Two small circuit boards lie one above the other with 2 mm between their faces. A soldered connector joins them near the front, centred at x = 11.4 from the lower board's middle. The upper board's rear end, at x = −12.5, hangs free and would spring when someone presses on it. Support it there.

The upper board spans y = −6 to 9. Solder joints on its underside begin at x = −7.1 and must stay clear. Rows of holes in the lower board run along y = ±7.6 and stay open for wires. Expect a finger's push of about 1 N. The boards ride on a live insect, so every tenth of a gram counts. Quantity: 20 a year.

The connector already fixes the front of the upper board, so the rear needs only a soft prop, not a second rigid joint. I use a self-adhesive foam pad, 2 mm thick to fill the gap exactly. It sticks to both boards and adds almost no weight.

It sits at x = −12 to −9. That is 0.5 mm inside the upper board's rear edge and 1.9 mm behind the solder joints, so 3 mm is a comfortable length. Its middle is 22 mm behind the connector, close to the end that would otherwise spring.

Across the boards it measures 8 mm, from y = −4 to 4, which steadies the upper board against rocking and leaves both rows of holes open. A 1 N push spreads over 24 mm², or 0.04 MPa.

Laser cutting from foam sheet needs no tool. The corners have a 0.5 mm radius.

CAD program (CadQuery, mm):

```python
"""Spacer pad, drawn about its own middle, which lies at x = -10.5, y = 0 from the lower board's middle; z = 0 is that board's upper face."""

import cadquery as cq

TAPE_R = 0.5
GAP = 2  # between two boards
PAD = (3, 8, GAP)  # foam spacer


def tape(length, width, thickness):
    return (
        cq.Workplane("XY")
        .rect(length, width)
        .extrude(thickness)
        .edges("|Z")
        .fillet(TAPE_R)
    )


result = tape(*PAD)
```
